Four posts hold the top plate of a small quadcopter above its floor plate at the nose and tail. Taking the floor plate's upper face as zero, the top plate's underside must sit at 25.00 mm, within 0.02, because another part is clamped to that height.

An M3 screw enters each end on the post's axis and reaches 5.5 mm in. It is tightened to 1 N m, which pulls with about 1.7 kN. At the nose an upright plate stands 3.35 mm from the axis, beside the upper part of the post. Both main plates are carbon and the aircraft lands in wet grass. Technicians start the post on its lower screw with their fingers. 20,000 a year, and weight matters.

The nearby plate allows a radius of 3.35 mm, so a 6 mm post fits with 0.35 mm to spare. I turn it from 6061-T6 aluminium, a third of steel's weight, and face it to 25 mm. It is anodised, since bare aluminium touching wet carbon corrodes.

A 2.5 mm bore runs through, tapped M3 for 8 mm from each end, so the screws can't bottom. The smallest section is at the end faces, where the chamfers leave a ring of 3.6 mm inside and 5.4 mm outside diameter, 12.7 mm². The full 1.7 kN there is 134 MPa, about half the alloy's yield of about 275 MPa.

Fingers need grip, so each end has a 5 mm band of diamond knurl, 0.15 mm deep. Between the bands the post is waisted to 5.2 mm, which saves a little weight.

CAD program (CadQuery, mm):

```python
"""End standoff."""

import math
import cadquery as cq

END_STANDOFF_L = 25  # faced to length within 0.02
STANDOFF_D = 6
WAIST_D = 5.2
KNURL_L = 5
KNURL_TEETH, KNURL_ROWS, KNURL_DEPTH = 18, 4, 0.15  # diamond knurl
WAIST_RAMP = 0.8
STANDOFF_CHAMFER = 0.3
THREAD_DEPTH = 8
THREAD_CHAMFER = 0.3
M3 = 3
M3_PITCH = 0.5
M3_CORE = M3 - M3_PITCH


def knurl_pits():
    """What the wheels press into one band: staggered rows of diamonds, about z = 0."""
    pitch = (KNURL_L - 2 * STANDOFF_CHAMFER) / KNURL_ROWS
    across = math.pi * STANDOFF_D / KNURL_TEETH

    def diamond(share):
        return [(share * across, 0), (0, share * pitch), (-share * across, 0), (0, -share * pitch)]

    pit = (
        cq.Workplane("YZ", origin=(STANDOFF_D / 2 + 0.02, 0, 0))
        .polyline(diamond(0.48)).close()
        .workplane(offset=-(KNURL_DEPTH + 0.02))
        .polyline(diamond(0.1)).close()
        .loft(ruled=True)
        .val()
    )
    return cq.Workplane().newObject([
        pit.moved(cq.Location((0, 0, row * pitch / 2), (0, 0, 1), (tooth + row / 2 + 0.25) * 360 / KNURL_TEETH))
        for row in range(1 - KNURL_ROWS, KNURL_ROWS) for tooth in range(KNURL_TEETH)
    ])


length = END_STANDOFF_L

outer, waist = STANDOFF_D / 2, WAIST_D / 2
end = [(M3_CORE / 2, THREAD_DEPTH), (M3 / 2, THREAD_DEPTH), (M3 / 2, THREAD_CHAMFER), (M3 / 2 + THREAD_CHAMFER, 0),
       (outer - STANDOFF_CHAMFER, 0), (outer, STANDOFF_CHAMFER), (outer, KNURL_L), (waist, KNURL_L + WAIST_RAMP)]
post = (
    cq.Workplane("XZ")
    .polyline(end + [(r, length - z) for r, z in reversed(end)]).close()
    .revolve(360, (0, 0, 0), (0, 1, 0))
)
pits = knurl_pits()
for z in (KNURL_L / 2, length - KNURL_L / 2):
    post = post.cut(pits.translate((0, 0, z)))

result = post
```
